One small pump fills eight air pouches on a patient's arm through this piece, which must make them fill in turn, 1 to 8, hold falling pressures from 58 to 41 mmHg off a 60 mmHg line, and empty together by a second line, which is shut during the hold but for a 0.35 mm bleed to the room. It lies in a seat 20.4 x 35.4 mm, between two flat covers 0.5 mm thick, with 5 mm for the stack. From the middle of one long edge, eight 1.6 mm steel tubes enter that edge at 4 mm pitch, 3 mm deep and at mid-thickness; two 1.2 mm tubes, fill and vent, enter a short edge 12.5 and 16.5 mm from the long one. A blocked line can reach 0.5 bar. Fifty a year, and the flows of each are measured.

Fixed channels can do the whole job: a narrow one fills its pouch later. The core is cast acrylic, 20 × 35 × 4 mm, clear enough to inspect, and bonds to covers of its own kind.

The fill channels lie in the underside and the vent channels in the top, so the two sets cross without meeting. A 2 mm well joins each pair to its outlet.

A pointed cutter engraves 90° vees, whose area is the depth squared. Fill depths run from 1 mm to 0.2 mm, so areas run from 1 to 0.04 mm². The last four are equally deep, and three of them gain resistance by meandering. Their band is 3.4 mm wide in a 4 mm pitch, which leaves at least 0.6 mm to bond between neighbours.

All vent channels are alike, 0.2 mm deep with three folds. During the hold each pouch stands between its two channels, and their ratio sets its pressure between those of the two lines. The bleed keeps the vent line near 20 mmHg. Pouch 8 has 14 mm of channel before it and 15 mm after it, equally deep, so it holds 20 + 40 × 15/29 = 41 mmHg.

Headers 2 mm wide and 1.2 mm deep join each set. A deeper pocket at one end meets the tube hole at mid-thickness.

The part in CadQuery (millimetres):

```python
"""Chip core. The fill comb lies in its underside and the vent comb in its top; a well joins each pair of channels to an outlet."""

import cadquery as cq

ROWS = range(8)
CHIP_L = 35
CHIP_W = 20
CORE_T = 4
OUTLET_PITCH, WELL_X, WELL_D = 4, 5.5, 2
OUTLETS = [(row - 3.5) * OUTLET_PITCH for row in ROWS]
FILL_X, VENT_X, HEADER_W, HEADER_DEPTH, RISER_DEPTH = 12.5, 16.5, 2, 1.2, 2.7
FILL_DEPTHS = (1, 0.3, 0.25, 0.22, 0.2, 0.2, 0.2, 0.2)  # 90 degree vees, 1 down to 0.04 mm2, from wrist to elbow
FILL_FOLDS, FOLD_PITCH, FOLD_W = (0, 0, 0, 0, 0, 2, 3, 4), 1, 3  # the last three meander; each channel resists more than the one before
VENT_DEPTH, VENT_FOLDS = 0.2, 3  # all alike, and each resists more than any fill channel; with it, it divides the line's pressure down to that of its row
PIN_HOLE_D = 1.25
OUTLET_HOLE_D = 1.65


def channel(y, header_x, folds=0):
    """The way of a channel from its well to a header, with so many legs across."""
    legs = [(WELL_X + header_x) / 2 + (k - (folds - 1) / 2) * FOLD_PITCH for k in range(folds)]
    sides = [0, *[(-1) ** k * FOLD_W / 2 for k in range(folds - 1)], 0]
    return [(WELL_X, y), *[(x, y + side) for k, x in enumerate(legs) for side in sides[k:k + 2]], (header_x, y)]


core = cq.Workplane("XY").box(CHIP_W, CHIP_L, CORE_T, centered=(False, True, False))
for header_x, face, inward, grades in ((FILL_X, 0, 1, zip(FILL_DEPTHS, FILL_FOLDS)), (VENT_X, CORE_T, -1, [(VENT_DEPTH, VENT_FOLDS)] * len(ROWS))):
    header = (
        cq.Workplane("XY", origin=(header_x, 0, face))
        .slot2D(OUTLETS[-1] - OUTLETS[0] + HEADER_W, HEADER_W, 90)
        .extrude(inward * HEADER_DEPTH)
    )
    riser = (
        cq.Workplane("XY", origin=(header_x, OUTLETS[0], face))
        .circle(HEADER_W / 2)
        .extrude(inward * RISER_DEPTH)
    )
    core = core.cut(header).cut(riser)
    for y, (depth, folds) in zip(OUTLETS, grades):
        path = cq.Workplane("XY", origin=(0, 0, face)).polyline(channel(y, header_x, folds))
        vee = (
            cq.Workplane("YZ", origin=(WELL_X, 0, 0))
            .polyline([(y - depth, face), (y + depth, face), (y, face + inward * depth)])
            .close()
            .sweep(path, transition="right")
        )
        core = core.cut(vee)
    pin_hole = (
        cq.Workplane("XZ", origin=(header_x, -CHIP_L / 2, CORE_T / 2))
        .circle(PIN_HOLE_D / 2)
        .extrude(-(CHIP_L / 2 + OUTLETS[0]))
    )
    core = core.cut(pin_hole)

wells = cq.Workplane("XY").pushPoints([(WELL_X, y) for y in OUTLETS]).circle(WELL_D / 2).extrude(CORE_T)
outlets = (
    cq.Workplane("YZ", origin=(0, 0, CORE_T / 2))
    .pushPoints([(y, 0) for y in OUTLETS])
    .circle(OUTLET_HOLE_D / 2)
    .extrude(WELL_X)
)

result = core.cut(wells).cut(outlets)
```
